The rear tyre of a model motorcycle throws dust at the shock, and a guard over its upper front quarter should stop it. Take the wheel's axle as datum. The tyre is 63 mm across and 22 mm wide, and the axle can be set 0.8 mm forward or back. The guard stands on the swingarm's top face, 4.3 mm above the axle's line, with M1.6 screws 38.3 mm ahead of the axle, 7 mm to each side, and 22.7 mm ahead, 16.6 mm to the right. The shock's clevis stands on the same face, and its rear side is 40.8 mm ahead of the axle. The chain's inner edge runs 12.7 mm left of the middle; its top rises from 7.7 mm above the axle's line at 33.7 mm ahead to 9.3 mm at 20.7 mm ahead. Only dust and vibration load it. Yearly need: 3,000.

A thin curved shell with no real load suits ABS from a mould, with a 1.1 mm wall at the crown and the skirts that thickens gently to about 1.55 mm on the round shoulders between them. Its shape is turned about the wheel's axle, so the gap is even: 4.4 mm over the crown, 3.6 mm with the axle fully forward, and about 1 mm at the tyre's flanks.

The foot is a 1.2 mm flange with three 1.7 mm holes, kept narrow on the left for the chain. There the skirt is also notched, and the notch's upper edge slopes with the chain and clears it by more than 1 mm. The rear edge is cut on a slant, so the guard covers only the front of the tyre. The core fills the shell from below and reaches up behind the trailing edge; at the notch, the parting climbs with the cut edge.

CAD program (OpenSCAD, mm):

```openscad
// Hugger: the guard over the rear tyre.
//
// The origin is the swingarm's pivot: x runs rearward along the arm, y to the right, z up.
// The wheel's axle lies at x = ARM (53.7), z = 0.

$fn = 96;

M16_HOLE = 1.7;
WHEELBASE = 145;
REAR_R = 31.5;
PIVOT = [92.7, 43.6];
ARM = norm([WHEELBASE - PIVOT[0], PIVOT[1] - REAR_R]);
ARM_H = 4.3;
HUGGER_R = 37;
HUGGER_WALL = 1.1;
HUGGER_FOOT = 1.2;
HUGGER_SCREWS = [[15.4, -7], [15.4, 7], [31, 16.6]];
HUGGER_EDGE = [[32.6, ARM_H], [47, 40]];
HUGGER_NOTCH = [[10, 0], [45, 0], [45, 11.8], [10, 8]];
HUGGER_NOTCH_Y = -11.2;
HUGGER_FLANGE = [[13.4, -8.8], [13.4, 8.8], [17.5, 10.4], [22, 14.6], [28, 18.2],
                 [34, 19], [34, 8], [24, -10.6], [17, -10.6]];

// A point on the cubic from p to q, with end slopes u and v over the length h; t runs from 0 to 1.
function cubic(p, q, u, v, h, t) =
    p * (1 + 2 * t) * pow(1 - t, 2) + q * t * t * (3 - 2 * t)
    + h * (u * t * pow(1 - t, 2) - v * t * t * (1 - t));

function flip(p) = [p[0], -p[1]];

// The crown's smooth curve: from the left shoulder a past b to the top c, and on
// through the mirror images of b and a. The right end's slope is the stronger one,
// so the crown leans slightly to the left.
function crown(a, b, c, steps = 16) =
    let (
        h = norm(b - a),
        k = norm(c - b),
        d = (b - a) / h,
        e = (c - b) / k,
        // the slopes at both ends, sized by the parabola through a, b and c
        bend = (e - d) / (h + k),
        first = d - bend * h,
        last = d + bend * (3 * h + 4 * k),
        u = [1, 0.08] * (abs(first[0]) + abs(first[1])) / 1.08,
        w = [-1, 0.08] * (abs(last[0]) + abs(last[1])) / 1.08,
        // the slopes at b, at c and at b's image, for an even curvature
        m = 2 / h + 2 / k,
        left = 3 * (d / h + e / k) - u / h,
        right = 3 * ([-d[0], d[1]] / h + [-e[0], e[1]] / k) - w / h,
        top = ([0, 6 * e[1]] * m - left - right) / (4 * m - 2 / k),
        v1 = (left - top / k) / m,
        v3 = (right - top / k) / m
    )
    concat(
        [for (i = [0 : steps - 1]) cubic(a, b, u, v1, h, i / steps)],
        [for (i = [0 : steps - 1]) cubic(b, c, v1, top, k, i / steps)],
        [for (i = [0 : steps - 1]) cubic(c, flip(b), top, v3, k, i / steps)],
        [for (i = [0 : steps - 1]) cubic(flip(b), flip(a), v3, w, h, i / steps)],
        [flip(a)]
    );

// An upright plate in the side view, from y towards the left.
module side(y, thick) {
    translate([0, y, 0])
        rotate([90, 0, 0])
            linear_extrude(thick)
                children();
}

// The solid of revolution that the hugger is cut from.
module hugger_body(inset) {
    r = HUGGER_R - inset;
    wide = 13.7 - inset;
    shoulder = 26;

    translate([ARM, 0, 0])
        rotate([-90, 0, 0])
            rotate_extrude($fn = 288)
                polygon(concat(
                    crown([shoulder, 0.6 - wide], [r - 3.6, 4.4 - wide], [r, 0]),
                    [[15 - inset, wide + 0.2], [15 - inset, -wide - 0.2]]
                ));
}

module flange() {
    translate([0, 0, ARM_H])
        linear_extrude(HUGGER_FOOT)
            difference() {
                offset(r = -1) offset(r = 2) offset(delta = -1)
                    polygon(HUGGER_FLANGE);
                for (p = HUGGER_SCREWS)
                    translate(p) circle(d = M16_HOLE);
            }
}

module hugger() {
    difference() {
        intersection() {
            union() {
                hugger_body(0);
                flange();
            }
            side(22, 44)
                polygon(concat([[5, ARM_H]], HUGGER_EDGE, [[5, HUGGER_EDGE[1][1]]]));
        }
        hugger_body(HUGGER_WALL);
        // the chain runs under the left skirt
        side(HUGGER_NOTCH_Y, 5)
            polygon(HUGGER_NOTCH);
    }
}

hugger();
```
